Twenty times a year, an underwater glider's oil reservoir needs an end closure that guides its piston and lets the hull's partial vacuum act behind it. From the end face of the reservoir's can, 132 mm inside and 136 mm outside, the closure must centre the can, seat a 42 mm spring that pushes with up to 60 N, and guide a 10 mm piston rod in two flanged bushes of 12 mm outside diameter. Four M5 tie rods stand on a 160 mm circle at 45° to the vertical; a position sensor with an M10 × 1 mount sits 34 mm to port; wires pass above, below and on both sides, 82 mm from the axis; and a hull frame of 185 mm bore must slide over everything.

Loads are light, so the lid is a 6 mm disc of 6061-T6, 176 mm across, which the hull frame clears by 4.5 mm all round.

A piston on one rod tends to tilt. A central boss therefore spaces the two bushes along a 28 mm bore, one at each end. Round it, a recess 2 mm deep keeps the spring centred. A low lip fits over the can's outside, leaving its inside free for the piston.

Three 32 mm windows let air pass freely, so the vacuum acts on the whole piston. They are placed clear of the M10 × 1 thread for the sensor. Four notches in the edge reach in to 77 mm from the axis and give the wires their lanes between the tie rods.

Can seat and bush bore are turned in one chucking, so the rod runs true to the can. Windows and notches are milled.

CAD program (FreeCAD, mm):

```python
"""Can lid. Its windows let the hull's vacuum behind the piston."""

from math import cos, radians, sin

import FreeCAD as App
import Part
from FreeCAD import Vector

NOTCH_R = 87
CAN_R = 66
CAN_ROD_R = 80
CAN_SKIN = CAN_R + 2
SPRING_D = 42
LID_RECESS = 2
RECESS_R = SPRING_D / 2 + 0.25
LID_R = 88
LID_T = 6
LID_BOSS = 30
OIL_POT = (34, 0)
CLEARANCE = {2.5: 2.9, 3: 3.4, 4: 4.5, 5: 5.5}  # ISO 273


def polar(r, count, start=0):
    return [(r * cos(radians(start + 360 * k / count)), r * sin(radians(start + 360 * k / count))) for k in range(count)]


def contour(*points):
    """Half section for a revolve about z, from (radius, z) or (radius, z, chamfer)."""
    outline = []
    for before, here, after in zip((points[-1], *points), points, (*points[1:], points[0])):
        spot = Vector(here[0], 0, here[1])
        if len(here) > 2:
            for other in (before, after):
                outline.append(spot + (Vector(other[0], 0, other[1]) - spot).normalize() * here[2])
        else:
            outline.append(spot)
    return Part.Face(Part.makePolygon(outline + [outline[0]]))


def drill(at, d, depth, lead=1.0):
    """Cutter for a through hole down from the lid's top; lead clears its mouth."""
    deep = depth + 0.5
    return Part.makeCylinder(d / 2, deep + lead, Vector(*at, LID_T - deep))


def notch():
    """Cutter for a round-ended notch in the rim, on +x."""
    r, end = 10, NOTCH_R + 20
    outline = Part.Wire([
        Part.Arc(Vector(NOTCH_R, r, 0), Vector(NOTCH_R - r, 0, 0), Vector(NOTCH_R, -r, 0)).toShape(),
        Part.LineSegment(Vector(NOTCH_R, -r, 0), Vector(end, -r, 0)).toShape(),
        Part.LineSegment(Vector(end, -r, 0), Vector(end, r, 0)).toShape(),
        Part.LineSegment(Vector(end, r, 0), Vector(NOTCH_R, r, 0)).toShape(),
    ])
    return Part.Face(outline).extrude(Vector(0, 0, LID_T))


CAN_RODS = polar(CAN_ROD_R, 4, 45)
LID_WINDOWS = polar(42, 3, 60)
LID_HOLES = [drill(p, CLEARANCE[5], LID_T) for p in CAN_RODS]
LID_TAPS = [drill(OIL_POT, 10, LID_T)]

lid = contour((6, LID_RECESS, 0.5), (RECESS_R, LID_RECESS), (RECESS_R, 0), (CAN_SKIN + 0.05, 0), (CAN_SKIN + 0.05, -2, 0.4), (CAN_R + 7, -2), (CAN_R + 7, 0),
              (LID_R, 0, 0.5), (LID_R, LID_T, 0.5), (11, LID_T), (11, LID_BOSS, 0.5), (6, LID_BOSS, 0.5)).revolve(Vector(0, 0, 0), Vector(0, 0, 1), 360)
notches = [notch().rotated(Vector(0, 0, 0), Vector(0, 0, 1), 90 * k) for k in range(4)]
windows = [Part.makeCylinder(16, LID_T, Vector(*p, 0)) for p in LID_WINDOWS]
lid = lid.cut(notches + windows + LID_HOLES + LID_TAPS).removeSplitter()

result = lid
Part.show(result)
```
